- Links a robot's screen to its tilt hinge.
- Datum: the tilt axis with the screen upright; x left, heights up, mm.
- Screen frame: its back lies 3.7 ahead of the axis, from 27 up within x ±27 and from 17.5 up beyond. M4 studs in the VESA 75 pattern, in rows 35 and 110 up, reach 12 from the frame's front; the frame is 2.28 thick.
- Hinge: a 6 mm pin. The fixed boss fills x = -10 to 10, and a gear sector 7 thick fills 10.2 to 17.2.
- Sector: fixed by an M3 screw 10.5 up and a 4 mm dowel 17 up, and centred on an 8 mm bush round the pin.
- Angle sensor: on the right, M3 at 10.5 and 21 up.
- A cable clip needs one M4 thread near x = 5, 58 up.
- Load: 20 N m about the axis, all through the sector.
- Yearly: 600.

Both hinge bores must line up, and the screen's seat must be true to them, so I mill the bracket from one block of 6061-T6. The ears are drilled and reamed in line in a jig.

A plate 90 mm square and 4.5 mm thick carries the VESA 75 holes. Two ribs, each 7 mm thick, run down its back and continue past its lower edge as the ears, 14 mm deep. They stand at x = -18.2 to -11.2 and 17.2 to 24.2: the first leaves 1.2 mm for a bush's flange beside the boss, and the second bears on the sector.

Each ear has an 8 mm bore for a lined bush. The left ear also takes the sector's screw and dowel, the right one the sensor's threads.

The sector puts all 20 N m into one ear. The front is stepped, so that the frame sits on its own face. Just above that step the ear is only 11.7 mm deep and sees about 125 MPa, under half of what the alloy yields at.

The model, in CadQuery:

```python
"""Head bracket. A plate with the VESA 75 pattern, and two ribs that run on as the hinge's ears.

Drawn about the middle of the screen housing's face: x left, y up, z forward. The tilt axis lies at y = -198.5, z = -18.
"""

import cadquery as cq

DOWEL = 4
CLEAR = {2.2: 2.7, 2.5: 2.7, 2.9: 3.4, 3: 3.4, 4: 4.5, 4.2: 4.8, 5: 5.3, 6: 6.6, 8: 9}  # clearance holes
TILT_Y = 74
TILT_Z = 928
GEAR_X = 10.2
SECTOR_T = 7
PIN_D = 6
EAR_T, EAR_H, EAR_DROP = 7, 14, 7
EAR_X = (-GEAR_X - 1 - EAR_T, GEAR_X + SECTOR_T)
SECTOR_SCREW = 10.5
SECTOR_DOWEL = 17
SENSOR_SCREWS = (10.5, 21)
HEAD_Y, HEAD_Z = 56, 1126.5
FRAME_T = 2.28
FRAME_DEPTH = 12
FRAME_BACK = FRAME_DEPTH + FRAME_T
MOUNT, MOUNT_Y, MOUNT_PLATE, MOUNT_T, RIB_TOP = 75, -126, 90, 4.5, -106  # VESA 75
SEAT_Y = -176
HEAD_CLIP = (4.6, -140)

PIVOT_IN_HEAD = (TILT_Z - HEAD_Z, HEAD_Y - TILT_Y)  # y, z


def bracket_ribs(depth):
    return (
        cq.Workplane("XY", origin=(0, 0, -FRAME_DEPTH))
        .pushPoints([(x, PIVOT_IN_HEAD[0] - EAR_DROP) for x in EAR_X])
        .rect(EAR_T, RIB_TOP - PIVOT_IN_HEAD[0] + EAR_DROP, centered=False)
        .extrude(-depth)
    )


def bracket_plate(depth):
    edge_y = MOUNT_Y - MOUNT_PLATE / 2
    return (
        cq.Workplane("XY", origin=(0, MOUNT_Y, -FRAME_DEPTH))
        .rect(MOUNT_PLATE, MOUNT_PLATE)
        .extrude(-depth)
        .edges("|Z")
        .fillet(6)
        .union(bracket_ribs(depth))
        .edges("|Z")
        .edges(cq.selectors.BoxSelector((-30, edge_y - 0.01, -FRAME_DEPTH - depth), (30, edge_y + 0.01, -FRAME_DEPTH)))
        .fillet(4.5)
    )


EAR_HOLES = [(0, 0, PIN_D + 2), (1, 0, PIN_D + 2), *((0, up, 3) for up in SENSOR_SCREWS), (1, SECTOR_SCREW, CLEAR[3]), (1, SECTOR_DOWEL, DOWEL)]  # ear, height above the pivot, diameter

y, z = PIVOT_IN_HEAD
seat = cq.Workplane("XY", origin=(0, SEAT_Y, -FRAME_BACK)).box(
    2 * MOUNT_PLATE, 2 * MOUNT_PLATE, FRAME_T, centered=(True, False, False)
)
mount_holes = (
    cq.Workplane("XY", origin=(0, MOUNT_Y, -FRAME_BACK))
    .rarray(MOUNT, MOUNT, 2, 2)
    .circle(CLEAR[4] / 2)
    .extrude(-MOUNT_T)
)
clip_hole = cq.Workplane("XY", origin=(*HEAD_CLIP, -FRAME_BACK)).circle(4 / 2).extrude(-MOUNT_T)

bracket = (
    bracket_plate(FRAME_T + MOUNT_T)
    .union(bracket_ribs(EAR_H))
    .cut(seat)
    .cut(mount_holes)
    .cut(clip_hole)
)
for k, up, d in EAR_HOLES:
    bracket = bracket.cut(cq.Workplane("YZ", origin=(EAR_X[k], y + up, z)).circle(d / 2).extrude(EAR_T))

result = bracket
```
